- Supports one foot of an engine and gearbox pack on its bed, once the pack has been jacked into line with the final drives.
- Gap between bed and foot: 10 mm nominal. It differs at every foot and is measured in place.
- Datum: the axis of the foot's M20 bolt.
- Bed: the upper edge of a 40 mm plate.
- Foot: covers the bed's full width, and at least 45 mm to one side of the bolt and 90 mm to the other. At two of the gearbox's bolts it ends after 75 mm on that longer side.
- A 16 mm dowel, 45 mm from the bolt on the longer side, locates foot on bed. Its hole is reamed through both after lining up.
- Clamping force: up to 120 kN.
- Oil, heat and vibration.
- Ten per vehicle, 300 a year.

A stack of thin shims could settle under vibration, so each foot gets one solid pad whose thickness is fitted to the measured gap. A pad cut from 10 mm plate could not fill any gap over the nominal, so each one starts as 15 mm S355, laser-cut, and is milled down to its gap. That gives up to 5 mm in hand. The model shows the pad as fitted in the nominal gap, 10 mm thick.

I use all the bearing face there is: 40 mm across the bed and 135 along it. Less the two holes that is about 4,800 mm², so 120 kN presses with 25 MPa on average. Where the gearbox's foot ends after 75 mm, the pad stands out by 15 mm and bears on about 4,200 mm², with 29 MPa. The pad will not creep at either.

The bolt's hole is 22 mm. The dowel's is 17.5, deliberately clear, because the dowel has to locate the foot on the bed and not the pad. A pad can then be taken out and fitted again without spoiling the reamed hole. With both holes closed, it cannot work its way out if a bolt slackens.

The model, in FreeCAD:

```python
"""Chock. Lies under a foot of the power pack; its thickness is fitted once the pack has been jacked into line with the final drives."""

import FreeCAD as App
import Part
from FreeCAD import Vector

BED = 40
CHOCK = 10  # as fitted in the nominal gap; the blank is 15 plate, milled down to the gap measured at its foot
BED_DOWEL, CHOCK_LONG = 45, 135  # the dowel stands so far from the bolt, toward +y
METRIC = {4: (0.7, 4.5, 7, 2.8, 3.2), 8: (1.25, 9, 13, 5.3, 6.8), 10: (1.5, 11, 16, 6.4, 8.4), 12: (1.75, 13.5, 18, 7.5, 10.8),
          16: (2, 17.5, 24, 10, 14.8), 20: (2.5, 22, 30, 12.5, 18), 24: (3, 26, 36, 15, 21.5)}


def clear(shape, thread, points):
    for x, y in points:
        shape = shape.cut(Part.makeCylinder(METRIC[thread][1] / 2, CHOCK + 2, Vector(x, y, -1)))
    return shape


pad = Part.makeBox(BED, CHOCK_LONG, CHOCK, Vector(-BED / 2, BED_DOWEL / 2 - CHOCK_LONG / 2, 0))
pad = clear(pad, 20, [(0, 0)])
pad = clear(pad, 16, [(0, BED_DOWEL)])

result = pad
Part.show(result)
```
